A robot's head of about 0.4 kg nods 20 degrees each way on this bracket, which stands on the flange of an upright spindle. All places are from the nod axis, which runs level from left to right. The flange is 31 mm across and lies 43 mm below the axis, with a 16.5 mm spigot and four M2 threads on a 26.5 mm circle, at 45 degrees to the axis. On the right, the output disc of a servo that rides in the head ends at x = 30, with four M2 threads on a 12 mm circle, at 45 degrees to the upright when the head is level. On the left, a 5 x 10 x 4 mm flanged bearing near x = -30 takes the head's pivot. The servo's mount sweeps a 30 mm radius between them. The head's shelf, from 17 to 20 mm above the axis, can have openings for a hard stop just past the range. The servo gives 0.9 N m at peak and 1 N m at stall. Leads rise through the spindle, and their printed guide needs an M3 thread at (-19, 0) in the base. Make 30 a year.

The head hangs between two points 60 mm apart above one flange, which makes a U. I cut it from 3 mm aluminium 5052 and bend it twice with a 3 mm inner radius, which this alloy takes without cracking.

The arms are 26 mm wide and rounded about the nod axis. The right one has four holes for the servo's disc, and the left one a 10.02 mm seat for the bearing. These are made after bending, in one jig, because the bends alone wouldn't put both sides on one line.

Each arm ends in a tongue 6 mm wide that reaches 25 mm above the axis, through the head's shelf. The end of an opening there stops it. If the servo drives into the stop and stalls, 1 / 0.0227 = 44 N acts on a tongue about 10 mm above its root, which gives 24 MPa even if one tongue takes it all.

The base has a 16.7 mm hole that centres on the spigot and lets the leads through, four M2 holes, and the thread for the guide.

The model, in CadQuery:

```python
"""Yoke."""

import math
import cadquery as cq

PLATE_T = 3
HORN_PCD = 12
SHAKE_PILOT = 16.5
SHAKE_PCD = 26.5
LINER_SCREW = (-19, 0)
YOKE_Z, YOKE_X, YOKE_W, YOKE_TONGUE = -43, 30, 26, (6, 25)
IDLER_BEARING = (5, 10, 4, 11.6, 0.8)
CLEAR = {2: 2.4, 2.2: 2.6, 2.5: 2.9, 3: 3.4, 4: 4.5}  # ISO 273, medium
SPIGOT_PLAY = 0.2
FIT, BREAK = 0.02, 0.3  # play of the bonded bearing in its seat; lead-in of that seat


def ring_of(d, count, first=0, at=(0, 0)):
    """Places on a pitch circle."""
    turns = [math.radians(first + 360 * k / count) for k in range(count)]
    return [(at[0] + d / 2 * math.cos(t), at[1] + d / 2 * math.sin(t)) for t in turns]


YOKE_SCREWS, HORN_SCREWS = (ring_of(d, 4, 45) for d in (SHAKE_PCD, HORN_PCD))


def bores(body, plane, places, d, length):
    """Round holes from a plane along its normal, or against it if the length is negative."""
    return body.copyWorkplane(cq.Workplane(plane)).pushPoints(places).circle(d / 2).cutBlind(length)


def bent_corner(plane, thickness, flat):
    """The section of a right-angle bend and its flat leg: the outer corner is the origin, the leg runs to -x, the bend ends at -y."""
    centre = -2 * thickness
    outer_mid = centre + 2 * thickness * math.sqrt(0.5)
    inner_mid = centre + thickness * math.sqrt(0.5)
    return (
        cq.Workplane(plane)
        .moveTo(-flat, 0)
        .lineTo(centre, 0)
        .threePointArc((outer_mid, outer_mid), (0, centre))
        .lineTo(-thickness, centre)
        .threePointArc((inner_mid, inner_mid), (centre, -thickness))
        .lineTo(-flat, -thickness)
        .close()
    )


YOKE_BEND = YOKE_Z + 2 * PLATE_T


def yoke_arm():
    """An arm above its bend, with the tongue that stops the nod; y across, z up."""
    return (
        cq.Workplane("YZ", origin=(YOKE_X, 0, 0))
        .circle(YOKE_W / 2)
        .extrude(PLATE_T)
        .moveTo(0, YOKE_BEND / 2)
        .rect(YOKE_W, -YOKE_BEND)
        .extrude(PLATE_T)
        .moveTo(0, YOKE_TONGUE[1] / 2)
        .rect(*YOKE_TONGUE)
        .extrude(PLATE_T)
        .edges("|X")
        .filter(lambda e: e.Center().z > YOKE_W / 4)
        .fillet(1.5)
    )


outside = YOKE_X + PLATE_T
corner_plane = cq.Plane(origin=(outside, 0, YOKE_Z), xDir=(1, 0, 0), normal=(0, 1, 0))
base = cq.Plane(origin=(0, 0, YOKE_Z), xDir=(1, 0, 0), normal=(0, 0, 1))
side = cq.Plane.named("YZ")

yoke = yoke_arm().union(bent_corner(corner_plane, PLATE_T, outside).extrude(YOKE_W / 2, both=True))
yoke = yoke.mirror("YZ", union=True)
yoke = bores(yoke, base, [(0, 0)], SHAKE_PILOT + SPIGOT_PLAY, PLATE_T)
yoke = bores(yoke, base, YOKE_SCREWS, CLEAR[2], PLATE_T)
yoke = bores(yoke, base, [LINER_SCREW], 3, PLATE_T)
yoke = bores(yoke, side, HORN_SCREWS, CLEAR[2], outside)
yoke = bores(yoke, side, [(0, 0)], IDLER_BEARING[1] + FIT, -outside)
yoke = (
    yoke.faces("<X")
    .edges(cq.selectors.NearestToPointSelector((-outside, 0, 0)))
    .chamfer(BREAK)
)

result = yoke
```
